In a glove that moves a weak hand, a small servo curls each finger by winding up to 60 mm of 0.3 mm braided line; this part winds it. From the underside of the servo's horn, on its axis, the horn has a hub of 7.2 mm, 3.7 mm high, and a double arm 18 by 4 mm at its top. The line leaves 5.9 mm above that datum. One M2 screw on the axis clamps this part and a 26 mm disc, which closes it from above. The servo gives 0.13 N m at stall and 0.043 N m for good. The line must hold 5.1 N for good, but never pull more than 20 N. Another line passes 16 mm from the axis. Yearly need: 40.

Two limits on the line's pull settle the drum. At 16 mm the line's centre runs at 8.15 mm, so the servo holds 43.3 / 8.15 = 5.3 N for good and pulls 16 N at stall. A 20 mm drum would hold only 4.3 N, and a 10 mm one would pull 25 N.

The lower flange is 26 mm across, 3 mm clear of the neighbouring line. It houses the horn with 0.2 mm of play all round, so the arms carry the torque and the screw only clamps. Its 4.9 mm is the horn plus a 1.2 mm roof. The drum stands 2 mm above it, which puts the groove's middle at 5.9 mm.

The line's end goes in through a slot in the drum, down a 1.2 mm hole, and is tied to a 2 mm brass bead in a recess underneath. A plain knot won't hold there: in 0.3 mm line it is about 0.9 mm thick and slips through the hole. The line runs through the bead and back round its outside before it is tied, so that no knot has to hold in the bead's own bore. Bead and line are 2.3 mm across, for which the recess, 3 mm wide and 2.5 mm deep, has room.

It is printed in PLA, flange down. Two 0.2 mm steps in the pocket's roof let the printer bridge round the screw hole.

The model, in FreeCAD:

```python
"""Spool."""

import FreeCAD as App
import Part
from FreeCAD import Vector

SERVO_UP = 6.8
SERVO_COLLAR_H = 4
SPLINE_H = 3
SPLINE_TOP = SERVO_UP + SERVO_COLLAR_H + SPLINE_H
HORN_HUB_D = 7.2
HORN_SPAN = 18
HORN_ARM_W = 4
HORN_LOW, HORN_TOP = SPLINE_TOP - 2.5, SPLINE_TOP + 1.2
SPOOL_D, SPOOL_ROOF, SPOOL_GROOVE = 26, 1.2, 2  # the roof lies between horn and groove
SPOOL_CORE = 16  # the largest whole millimetre at which the servo holds 5.1 N of line for good
SPOOL_FLANGE = HORN_TOP - HORN_LOW + SPOOL_ROOF
SPOOL_H = SPOOL_FLANGE + SPOOL_GROOVE
SPOOL_PLAY = 0.2
SPOOL_SCREW_HOLE = 2.4
SPOOL_BRIDGE = 0.2
SPOOL_TIE_AT, SPOOL_TIE_HOLE, SPOOL_KNOT_ROOM = 6.5, 1.2, (3, 2.5)


def slot(span, width, height):
    """A slot along x, centred on the origin, with span between the centres of its ends."""
    x, r = span / 2, width / 2
    outline = Part.Wire([
        Part.LineSegment(Vector(-x, -r, 0), Vector(x, -r, 0)).toShape(),
        Part.Arc(Vector(x, -r, 0), Vector(x + r, 0, 0), Vector(x, r, 0)).toShape(),
        Part.LineSegment(Vector(x, r, 0), Vector(-x, r, 0)).toShape(),
        Part.Arc(Vector(-x, r, 0), Vector(-x - r, 0, 0), Vector(-x, -r, 0)).toShape(),
    ])
    return Part.Face(outline).extrude(Vector(0, 0, height))


seat = HORN_TOP - HORN_LOW

# the lower flange houses the horn, and the drum stands right on it
spool = Part.makeCylinder(SPOOL_D / 2, SPOOL_FLANGE)
spool = spool.makeChamfer(0.4, [e for e in spool.Edges if isinstance(e.Curve, Part.Circle)])
spool = spool.fuse(Part.makeCylinder(SPOOL_CORE / 2, SPOOL_H)).removeSplitter()

arm_w = HORN_ARM_W + 2 * SPOOL_PLAY
pocket = Part.makeCylinder(HORN_HUB_D / 2 + SPOOL_PLAY, seat)
pocket = pocket.fuse(slot(HORN_SPAN + 2 * SPOOL_PLAY - arm_w, arm_w, seat)).removeSplitter()
spool = spool.cut(pocket).removeSplitter()
# the pocket's rim: all edges on the underside but the flange's own circle
rim = [e for e in spool.Edges if e.BoundBox.ZMax < 0.01 and e.BoundBox.XLength < HORN_SPAN]
spool = spool.makeChamfer(0.3, rim)

# two shallow steps let the printer bridge the pocket's roof round the screw hole
step_l = HORN_HUB_D + 2 * SPOOL_PLAY
spool = spool.cut(Part.makeBox(SPOOL_SCREW_HOLE, step_l, SPOOL_BRIDGE,
                               Vector(-SPOOL_SCREW_HOLE / 2, -step_l / 2, seat)))
spool = spool.cut(Part.makeBox(SPOOL_SCREW_HOLE, SPOOL_SCREW_HOLE, 2 * SPOOL_BRIDGE,
                               Vector(-SPOOL_SCREW_HOLE / 2, -SPOOL_SCREW_HOLE / 2, seat)))
spool = spool.cut(Part.makeCylinder(SPOOL_SCREW_HOLE / 2, SPOOL_H))

# the line's end goes in through a slot in the drum and down through this hole, and is tied to a 2 mm bead underneath
line_slot = slot(SPOOL_D / 2, SPOOL_TIE_HOLE + 2 * SPOOL_PLAY, SPOOL_GROOVE)
line_slot.Placement = App.Placement(Vector(0, SPOOL_TIE_AT + SPOOL_D / 4, SPOOL_FLANGE),
                                    App.Rotation(Vector(0, 0, 1), 90))
spool = spool.cut(line_slot)
knot_r, knot_h = SPOOL_KNOT_ROOM[0] / 2, SPOOL_KNOT_ROOM[1]
tie_r = SPOOL_TIE_HOLE / 2
spool = spool.cut(Part.makeCylinder(knot_r, knot_h, Vector(0, SPOOL_TIE_AT, 0)))
spool = spool.cut(Part.makeCone(knot_r, tie_r, knot_r - tie_r, Vector(0, SPOOL_TIE_AT, knot_h)))
spool = spool.cut(Part.makeCylinder(tie_r, SPOOL_FLANGE, Vector(0, SPOOL_TIE_AT, knot_h)))

result = spool.removeSplitter()
Part.show(result)
```
